The front wheels of a concrete screeding robot are fixed rigidly to its frame, and a pair of parallel beams, one ahead of the axle and one behind it, ties their two bearing plates together. Measured from the machine's middle, the plates' inner faces stand at ±400 mm, two main rails 40 mm wide cross over the beam at ±125 mm, and on one beam of the pair two 40 mm posts stand at ±295 mm, with a plate 60 mm wide and 12 mm thick inboard of each. Each wheel's middle is at ±495 mm and carries 1,270 N at rest; allow three times that for bumps, shared by the pair. Each wheel's drive can also pull fore and aft with up to 1,000 N at the ground, 405 mm below the beams' middles, which lie 210 mm apart. Everything is joined for good and gets splashed with wet concrete; 400 beams are needed a year.

The beam has to be straight, easy to weld on four sides and stiff both ways, because the wheels load it vertically and pull it fore and aft. Square tube does that with no more work than a saw cut. I take 40 x 40 x 3 in S355, 800 mm long, so that its ends meet the bearing plates and its width matches the rails and posts.

The bending is worst at the main rails: 3 x 1,270 N x 370 mm / 2 = 705 N m. On a section modulus of about 4,800 mm³ that is 147 MPa. The fore-and-aft pull adds 1,000 N x 370 mm / 2 = 185 N m, or 39 MPa. It also tips the bearing plates, which lifts one beam's end and presses the other's down with 1,000 N x 405 / 210 = 1,930 N; 275 mm from the rail that makes 530 N m, or 110 MPa, if I leave out the tubes' own resistance to twist. Together that is 296 MPa at most, against 355 MPa at yield.

The plates close both ends when they are welded on. A 5 mm hole through one wall at mid-length lets the hot air out, which would otherwise blow through the last of the weld. The beam is welded in with this hole facing down, so that no water or concrete runs in from above. The beam is powder-coated with the finished frame.

The model, in build123d:

```python
"""Axle beam, along z, with the machine's middle at z = 0; its +x side, with the vent, faces down on the machine."""

from build123d import *

CARRIER_X = 400
TUBE = 40
TUBE_WALL = 3
TUBE_R = 5
VENT = 5
X, Y, Z = Vector(1, 0, 0), Vector(0, 1, 0), Vector(0, 0, 1)
DOWN = (Align.CENTER, Align.CENTER, Align.MAX)
CUT = Mode.SUBTRACT


def at(origin, z=Z, x=None):
    """The place whose z axis, and x axis if given, point these ways."""
    return Plane(origin, x_dir=x if x is not None else X if abs(z.X) < 0.9 else Y, z_dir=z).location


def holes(diameter, depth, places):
    """Holes that go down from places: Locations, or (x, y) on a plate of this thickness."""
    with Locations(*[p if isinstance(p, Location) else (*p, depth) for p in places]):
        Cylinder(diameter / 2, depth, align=DOWN, mode=CUT)


def box_tube(length, width=TUBE, height=TUBE, wall=TUBE_WALL):
    """Rectangular tube along z, about its middle, into the piece in work."""
    with BuildSketch() as section:
        RectangleRounded(width, height, wall + TUBE_R - TUBE_WALL)
        RectangleRounded(width - 2 * wall, height - 2 * wall, TUBE_R - TUBE_WALL, mode=CUT)
    extrude(section.sketch, amount=length / 2, both=True)


def vent(along=0):
    """Lets the air out of a tube while its ends are welded shut."""
    holes(VENT, TUBE_WALL + 1, [at((TUBE / 2, 0, along), X)])


with BuildPart() as beam:
    box_tube(2 * CARRIER_X)
    vent()

result = beam.part
```
